- Limits the swing of a robot's shoulder; it turns with the shaft.
- Datum: the shaft's axis, with the robot's arm hanging. The shaft is 25 mm across; its key, 8 mm wide, points up and stands 3 mm proud.
- Two fixed screw heads, 10 mm across, lie on a 41 mm radius, 72.5° before and behind the vertical above the shaft.
- The shoulder works from 20° back to 90° forward. Contact must come just beyond each end.
- Along the shaft it fills a 5 mm place in a row of parts closed by a circlip, so thickness may vary by 0.02 mm only.
- Torque at contact: 15 N m.
- 120 a year.

Two things decide this part: the angle of its finger and its exact thickness.

The range runs from −20° to +90°, with its middle at 35°. I point the finger 35° forward of the key, so it swings 55° to each side of the vertical. With a 12 mm finger and 10 mm heads, contact comes asin(11/41) = 15.6° before a screw's centre, at 56.9°. That is about 2° beyond each end.

It is laser-cut from C45 plate, then ground on both faces to 5 mm; plate as rolled wouldn't hold 0.02 mm. A 42 mm hub leaves 5 mm of metal outside the keyway.

At contact the force is 15 / 0.0395 = 380 N. It bends the finger at the hub's edge to 380 × 18.5 / 120 = 59 MPa. The finish is black oxide, too thin to upset the fit.

CAD program (CadQuery, mm):

```python
"""Stop arm. Meets the head of a stop screw two degrees beyond each end of the range. It lies in the stack under the shaft's circlip, so both faces are ground, to 0.02."""

import cadquery as cq

SHOULDER_HOUSING = (62, 45, 25, 37, 43, 53, 39, 1.6)  # only the third value counts here: the shaft's diameter
KEY = (8, 25, 4, 3.3, 7)
STOP_T = 5
STOP_R = 41
STOP_W = 12
STOP_HUB = 42
STOP_LEAD = 35


def keyed_bore(d, key):
    """A hub's bore with its keyway on +y."""
    depth = d / 2 + key[3]
    keyway = (
        cq.Workplane("XY")
        .center(0, depth / 2)
        .rect(key[0] + 0.05, depth)
        .extrude(STOP_T / 2, both=True)
    )
    return cq.Workplane("XY").circle(d / 2).extrude(STOP_T / 2, both=True).union(keyway)


lever = (
    cq.Workplane("XY")
    .transformed(rotate=(0, 0, 90 + STOP_LEAD))
    .center(STOP_R / 2, 0)
    .slot2D(STOP_R + 2 + STOP_W, STOP_W)
    .extrude(STOP_T / 2, both=True)
)

arm = (
    cq.Workplane("XY")
    .circle(STOP_HUB / 2)
    .extrude(STOP_T / 2, both=True)
    .union(lever)
    .cut(keyed_bore(SHOULDER_HOUSING[2] + 0.3, (KEY[0] + 0.25, *KEY[1:])))
)

result = arm
```
